- The fixed internal gear of a small planetary drive at a wearer's hip.
- Datum: gear axis, and the housing's end face at z = 0.
- Three planets on a 15 mm radius: 45 teeth, module 0.5, 20°, profile shift -0.3, tip diameter 23.2. They are 6 mm wide, from z = 0.35 to 6.35. The sun has 15 teeth.
- Housing: 63 mm across. Six M2 threads on a 57.5 mm circle, the first at 30°. Two 2 mm dowels on the same circle, at 15° and 195°.
- A grease lid sits on the gear's far side under the same screws; lid and heads take 3.2 mm. A rotor turns at z = 10.5.
- Motor windings surround the gear from 67 mm diameter.
- Load: 15.4 N m peak, in both directions; 196 N at each planet.
- Greased, closed in.
- Yearly need: 1,000.

The planets fix the teeth: 15 + 2 x 45 = 105, module 0.5, with a 51.2 mm bore that leaves 0.1 mm at the planets' tooth roots.

Hardening such a thin ring after cutting would pull it out of round. I start from quenched and tempered 42CrMo4 tube, turn and drill it, and broach the teeth last. Oil keeps off rust.

The outside is 63 mm, flush with the housing and 2 mm clear of the windings. Width is 6.7 mm, which covers the planets by 0.35 mm at each side and leaves 0.6 mm between screw heads and rotor.

Two dowels take the torque, so the small screws only clamp: 15.4 / 0.02875 / 2 = 268 N each, or 85 MPa of shear. The tightest spot is the 0.9 mm between a tooth root and a 2.2 mm screw hole. That is why the fasteners are no larger.

The part in build123d (millimetres):

```python
"""Ring gear. The housing's end face, the brief's z = 0, lies at z = 17 here."""

import math
from build123d import *

def circle_of(radius, count, first=0):
    return [(radius * math.cos(a), radius * math.sin(a)) for a in (math.radians(first + 360 * k / count) for k in range(count))]


GEAR_Z = 17
GEAR_W = 6.7
GEAR_TOP = GEAR_Z + GEAR_W
MODULE = 0.5
RING_TEETH = 105
SHIFT = 0.3
BACKLASH = 0.03
HUB_D = 63
HUB_CIRCLE = 28.75
RING_SCREW_HOLE = 2.2
RING_SCREWS = circle_of(HUB_CIRCLE, 6, 30)
RING_DOWELS = circle_of(HUB_CIRCLE, 2, 15)


def level(z, down=False):
    return Plane((0, 0, z), (1, 0, 0), (0, 0, -1 if down else 1))


def hole(*steps):
    """A cutter from its mouth down: diameter and depth at each step."""
    points = [(0, 0, 0), *((d / 2, 0, -depth) for d, depth in steps)]
    return Solid.revolve(Face(Wire.make_polygon(points + [(0, 0, -steps[-1][1])] * bool(steps[-1][0]))), 360, Axis.Z)


def plain(d, depth):
    return hole((d, 0), (d, depth))


def cut(cutter, points, z, from_below=False):
    with Locations(*[Location((x, y, z), (180 * from_below, 0, 0)) for x, y in points]):
        add(cutter, mode=Mode.SUBTRACT)


def flank(teeth, shift, root, tip, thinner):
    """Radius and half angle along a 20 degree involute tooth, from root to tip."""
    pressure = math.radians(20)
    base = MODULE * teeth / 2 * math.cos(pressure)
    involute = lambda a: math.tan(a) - a
    half = (math.pi / 2 + 2 * shift * math.tan(pressure) - thinner / MODULE) / teeth + involute(pressure)
    start = max(root, base)
    radii = [root] * (root < base) + [start + (tip - start) * share for share in (0, 0.45, 1)]
    return [(r, half - involute(math.acos(base / max(r, base)))) for r in radii]


def gear_teeth(teeth, shift, root, tip, thinner, first=0):
    """Each tooth as its rising and its falling flank."""
    side = flank(teeth, shift, root, tip, thinner)
    at = lambda r, a: (r * math.cos(a), r * math.sin(a))
    middles = [math.radians(first) + math.tau * k / teeth for k in range(teeth)]
    return [([at(r, m - a) for r, a in side], [at(r, m + a) for r, a in side[::-1]]) for m in middles]


def gear_outline(teeth, z):
    edges = []
    for (rise, fall), (following, _) in zip(teeth, teeth[1:] + teeth[:1]):
        if len(rise) > 3:
            edges += [Edge.make_line(*rise[:2]), Edge.make_line(*fall[-2:])]
        edges += [Edge.make_three_point_arc(*rise[-3:]), Edge.make_line(rise[-1], fall[0]), Edge.make_three_point_arc(*fall[:3]), Edge.make_line(fall[-1], following[0])]
    return Pos(0, 0, z) * Face(Wire(edges))


RING_BORE = MODULE * (RING_TEETH - 2 - 2 * SHIFT)
RING_GAPS = gear_teeth(RING_TEETH, -SHIFT, RING_BORE / 2, RING_BORE / 2 + 2.25 * MODULE, -BACKLASH, 90)

with BuildPart() as part:
    with BuildSketch(level(GEAR_Z)):
        Circle(HUB_D / 2)
    extrude(amount=GEAR_W)
    extrude(gear_outline(RING_GAPS, GEAR_Z), GEAR_W, dir=(0, 0, 1), mode=Mode.SUBTRACT)
    cut(plain(RING_SCREW_HOLE, GEAR_W), RING_SCREWS, GEAR_TOP)
    cut(plain(2, GEAR_W), RING_DOWELS, GEAR_TOP)

result = part.part
```
